Please design the layer between a hard forearm shell and the skin of someone wearing a rehabilitation device for half an hour. The shell is 123 mm long. Its underside is flat for 24 mm across the middle, then bends down at each side through 22° at 27 mm radius, and ends in flat wings 9 mm wide. Measured from the shell's rear end, 25 mm straps cross both wings at 10 to 35 mm and 92 to 117 mm; their slots begin 1 mm out from the bend. The linkage above allows up to 3 mm between shell and skin. The worst tipping moment is 1.4 N m along the arm. The shell must not creep on sweaty skin. Quantity: 30 a year.

The pad must spread pressure, grip damp skin and not soak up sweat. Closed-cell foam with a non-slip skin does all three.

A thickness of 2 mm stays inside the 3 mm allowed and keeps the shell from rocking on a deep cushion. The foam covers the full length and both wings. A moment of 1.4 N m acts as a couple about 82 mm apart, so 17 N presses on one half, about 5 kPa on average.

At each strap the wing is notched, 26 mm long, from the slot's inner edge outward. Without the notches the foam would block the slots.

The outline is cut flat from sheet and needs no tool. The sides are then formed warm to the shell's 22° bends, so the pad doesn't pull away from its glue.

The model, in build123d:

```python
"""Cuff pad. The origin is on the linkage's pivot, 90 mm ahead of the shell's rear end and 18 mm above its underside; x runs toward the hand, z away from the skin."""

from build123d import *

BASE_T = 2.5
PIVOT_H = 11.5
BLOCK_T = 4
SHELL_T = 2.5
PAD_T = 2
BLOCK_TOP = -PIVOT_H - BASE_T
SKIN = BLOCK_TOP - BLOCK_T - PAD_T
WING, STRAP_SLOT, RIM = 9, 3, (5, 3.5, 1.5)  # a flat wing at each side has the slots and ends in a round rim (width, height, radius)
SLOT_FROM, STRAP_PLAY = WING - RIM[0] - STRAP_SLOT, 0.5
ARM_FLAT = 12
ARM_R = 25
ARM_WRAP = 22
CUFF_FROM = -90
CUFF_TO = 33
REAR_STRAP = (-80, -55)
FRONT_STRAP = (2, 27)


def both_sides(place):
    """A place in a section across the limb, and its mirror image."""
    return [place, Pos(-place.position.X, place.position.Y) * Rot(0, 0, -place.orientation.Z)]


CUFF_WING = Pos(ARM_FLAT, SKIN - ARM_R) * Rot(0, 0, -ARM_WRAP) * Pos(0, ARM_R)


def back_section(x, wing, low, high, width=WING):
    """The layer from low to high above the skin on the back of a limb, out to this width of both wings."""
    at = lambda along, up: (wing * Pos(along, up)).position
    with BuildSketch(Plane.YZ.offset(x)) as section:
        with BuildLine():
            for up in (low, high):
                if wing is CUFF_WING:
                    Line((0, SKIN + up), (ARM_FLAT, SKIN + up))
                    RadiusArc((ARM_FLAT, SKIN + up), at(0, up), ARM_R + up)
                else:
                    Line((0, SKIN + up), at(0, up))
            Polyline(at(0, low), at(width, low), at(width, high), at(0, high))
            mirror(about=Plane.YZ)
        make_face()
    return section.sketch


def cut_at_straps(wing, straps, reach):
    """What is cut from both wings at each strap, outward from the slot's inner edge."""
    with BuildPart() as cuts:
        for start, end in straps:
            with BuildSketch(Plane.YZ.offset(start - STRAP_PLAY)):
                with Locations(*both_sides(wing * Pos(SLOT_FROM + reach / 2, PAD_T))):
                    Rectangle(reach, 4 * SHELL_T)
            extrude(amount=end - start + 2 * STRAP_PLAY)
    return cuts.part


wing = CUFF_WING
start = CUFF_FROM
end = CUFF_TO
straps = (REAR_STRAP, FRONT_STRAP)

with BuildPart() as foam:
    extrude(back_section(start, wing, 0, PAD_T), end - start, dir=(1, 0, 0))
    add(cut_at_straps(wing, straps, WING), mode=Mode.SUBTRACT)

result = foam.part
```
